This piece closes the rear of a robotic mower, takes the bumps there and gives the owner a place to carry it. The mower weighs 12.2 kg; allow 240 N for a jerk.

Measure x forward from the rear axle, y from the middle and z from the ground. The frame's flange has its underside at z 142 and its edge at x -116; the frame's wall below it stands at x -100. Four 4.2 mm screws go up into the flange at x -109.5, y ±24 and ±70. Two more screws, with 8 mm heads, hold the lid at x -109.5, y ±47, and must stay reachable from below with this piece in place. The wheel arches stand at about y ±132. The upper shell's rear edge is at z 212, and the gap beneath it has to be covered.

It is outdoors all season. 50,000 a year.

Sun and knocks point to ASA, the one-piece shape to injection moulding, drawn upward.

A 3 mm tab lies under the flange. It has four 4.7 mm holes for its own screws and two of 9.5 mm, through which the lid screws' heads pass, so lid and tail come off separately.

From the tab a shelf runs back and slopes into a skin that reaches down to z 74 and back to x -166. The wall that covers the gap stands at x -122, clear of the flange. It is 4 mm thick at its foot and 1.9 at its top, at z 206.5, where the upper shell overhangs it. At 262 mm wide, the piece passes between the wheel arches.

The handle is a slot of about 95 x 19 mm in the shoulder, wide enough for four fingers. A collar, 2 to 3 mm thick and down to z 112, stiffens its edge and gives the fingers a smooth face.

The part in CadQuery (millimetres):

```python
"""Tail. Rear bumper and back wall; the slot in its shoulder, with a collar under it, makes the carrying handle."""

from math import radians, tan
import cadquery as cq

WALL = 2.8  # outer shells
ROOT = WALL / 2
DRAFT = tan(radians(1))
SIDES = (1, -1)
SMALL, MEDIUM, LARGE = 2.9, 3.5, 4.2  # thread-forming screws
CLEAR = {SMALL: 3.3, MEDIUM: 4.0, LARGE: 4.7}
TAIL_PLAN, TAIL_WALL_X, TAIL_HALF = [(-151, 138), (-158, 105), (-164, 60), (-167, 0)], -122, 131
HANDLE, HANDLE_FOOT, HANDLE_WALL = (-150, -130, -48, 48, 8), 112, 2.5  # the slot in plan, and the collar round it
FLANGE_Z = 142
LID_TOP = 208.5
TAB_T = 3
TAB_CORNER = 7.9
TAIL_SCREWS = [(-109.5, 24), (-109.5, 70)]
TAIL_WINDOWS = [(-109.5, 47)]
WINDOW_D = 9.5


def both(points):
    """Places on the left, each with its twin on the right."""
    return [(x, s * y) for x, y in points for s in SIDES]


def drafted(x0, x1, y0, y1, r, z0, z1, inset=0.0):
    """A solid from the round-cornered rectangle at z0 to z1, where it is smaller by the draft."""
    ends = []
    for z, i in ((z0, inset), (z1, inset + abs(z1 - z0) * DRAFT)):
        end = cq.Sketch().rect(x1 - x0 - 2 * i, y1 - y0 - 2 * i).vertices().fillet(r - i)
        ends.append(end.moved(cq.Location(cq.Vector((x0 + x1) / 2, (y0 + y1) / 2, z))))
    return cq.Workplane("XY").placeSketch(*ends).loft(ruled=True)


UP = cq.Vector(0, 0, 1)


def rail(q):
    """A fair curve that the points guide, from the first to the last."""
    through = [q[0], *((a + b * 4 + c) * (1 / 6) for a, b, c in zip(q, q[1:], q[2:])), q[-1]]
    return cq.Edge.makeSpline(
        through,
        tangents=[q[1] - q[0], q[-1] - q[-2]],
        parameters=[float(i) for i in range(len(q))],
        scale=False,
    )


def mirrored(rows):
    """Rows from the left end to the middle, continued to the right end."""
    return rows + [[cq.Vector(p.x, -p.y, p.z) for p in row] for row in rows[-2::-1]]


def sunk(rows, depth):
    """The rows of a skin moved in by depth."""
    out = []
    for i, row in enumerate(rows):
        along = [b - a for a, b in zip(rows[max(i - 1, 0)], rows[min(i + 1, len(rows) - 1)])]
        moved = []
        for j, p in enumerate(row):
            n = [along[j].cross(row[k + 1] - row[k]).normalized() for k in (j - 1, j) if 0 <= k < len(row) - 1]
            if len(n) == 2:
                move = (n[0] + n[1]) * (1 / (1 + n[0].dot(n[1])))
            elif abs(n[0].z) > 0.7:
                move = cq.Vector(0, 0, 1 / n[0].z)
            else:
                move = cq.Vector(n[0].x, n[0].y, 0) * (1 / (1 - n[0].z ** 2))
            moved.append(p + move * depth)
        out.append(moved)
    return out


def closed(rows):
    """The solid whose section at each row is that row's polygon. The end rows are squared off."""
    def squared(row):
        return [cq.Vector(p.x, row[0].y, p.z) for p in row]

    rows = [squared(rows[0]), *rows[1:-1], squared(rows[-1])]
    rails = [rail(list(corner)) for corner in zip(*rows)]
    faces = [cq.Face.makeRuledSurface(a, b) for a, b in zip(rails, rails[1:] + rails[:1])]
    faces += [cq.Face.makeFromWires(cq.Wire.makePolygon(row, close=True)) for row in (rows[0], rows[-1])]
    return cq.Workplane(obj=cq.Solid.makeSolid(cq.Shell.makeShell(faces)))


def round_nose(plan, profile):
    """Rows from end to end of a plan that is given from its left end to the middle; profile gives (inset, z) pairs."""
    q = [row[0] for row in mirrored([[cq.Vector(x, y, 0)] for x, y in plan])]
    rows = []
    for i in range(len(plan)):
        inward = UP.cross((q[i + 1] - q[max(i - 1, 0)]).normalized())
        rows.append([q[i] + inward * inset + UP * z for inset, z in profile])
    return mirrored(rows)


def tail_rows(depth):
    rows = round_nose(TAIL_PLAN, [(24, FLANGE_Z), (14, 128), (2.5, 114), (0, 74)])
    return sunk([[cq.Vector(TAIL_WALL_X - 6, row[0].y, FLANGE_Z), *row[1:]] for row in rows], depth)


half, shelf = TAIL_HALF, FLANGE_Z - TAB_T
under = closed([[*row, *(cq.Vector(TAIL_WALL_X, row[0].y, row[k].z) for k in (-1, 0))] for row in tail_rows(TAB_T / 2)])

tail = closed([[*a, *b[::-1]] for a, b in zip(tail_rows(0), tail_rows(TAB_T))])
tail = tail.union(
    cq.Workplane("XY", origin=(TAIL_WALL_X - 7, -half, shelf)).box(9, 2 * half, TAB_T, centered=False)
).union(
    cq.Workplane("XY", origin=(TAIL_WALL_X - 7, -110, shelf - 1.4)).box(2.5, 220, 1.4, centered=False)
)
wall = (
    cq.Workplane("XZ", origin=(0, half, 0))
    .polyline([
        (TAIL_WALL_X + 2, FLANGE_Z),
        (TAIL_WALL_X + 0.9, LID_TOP),
        (TAIL_WALL_X - 0.9, LID_TOP),
        (TAIL_WALL_X - 2, FLANGE_Z),
    ])
    .close()
    .extrude(2 * half)
)
tail = tail.union(wall)

# the rounded foot of the wall, before and behind
for s, reach in zip(SIDES, (TAIL_SCREWS[-1][1] + 15, half)):
    root = (
        cq.Workplane("XZ", origin=(0, reach, 0))
        .polyline([
            (TAIL_WALL_X + s * u, FLANGE_Z + v)
            for u, v in ((2, 0), (4, 0), (4, -1), (1, -1), (1, 2), (2 - 2 * DRAFT, 2))
        ])
        .close()
        .extrude(2 * reach)
        .edges(cq.selectors.NearestToPointSelector((TAIL_WALL_X + s * 2, 0, FLANGE_Z)))
        .fillet(ROOT)
    )
    tail = tail.union(root)

envelope = (
    cq.Workplane("YZ", origin=(-180, 0, 0))
    .polyline([(half, 70), (half - 2.4, LID_TOP - 2), (-half + 2.4, LID_TOP - 2), (-half, 70)])
    .close()
    .extrude(80)
    .edges("|X and >Z")
    .fillet(14)
)
tail = tail.intersect(envelope)

# a flat tab with round corners
tab_half = TAIL_SCREWS[-1][1] + 16
tongue = (
    cq.Workplane("XY", origin=(TAIL_SCREWS[-1][0] - 12, -tab_half, shelf))
    .box(19, 2 * tab_half, TAB_T, centered=False)
    .edges("|Z and >X")
    .fillet(TAB_CORNER)
)
tail = tail.union(tongue)
for d, places in ((CLEAR[LARGE], TAIL_SCREWS), (WINDOW_D, TAIL_WINDOWS)):
    tail = tail.cut(cq.Workplane("XY", origin=(0, 0, shelf - 1)).pushPoints(both(places)).circle(d / 2).extrude(5))

tail = tail.union(drafted(*HANDLE, FLANGE_Z, HANDLE_FOOT, -HANDLE_WALL).intersect(under))
tail = tail.cut(drafted(*HANDLE, HANDLE_FOOT, FLANGE_Z + 1))

result = tail
```
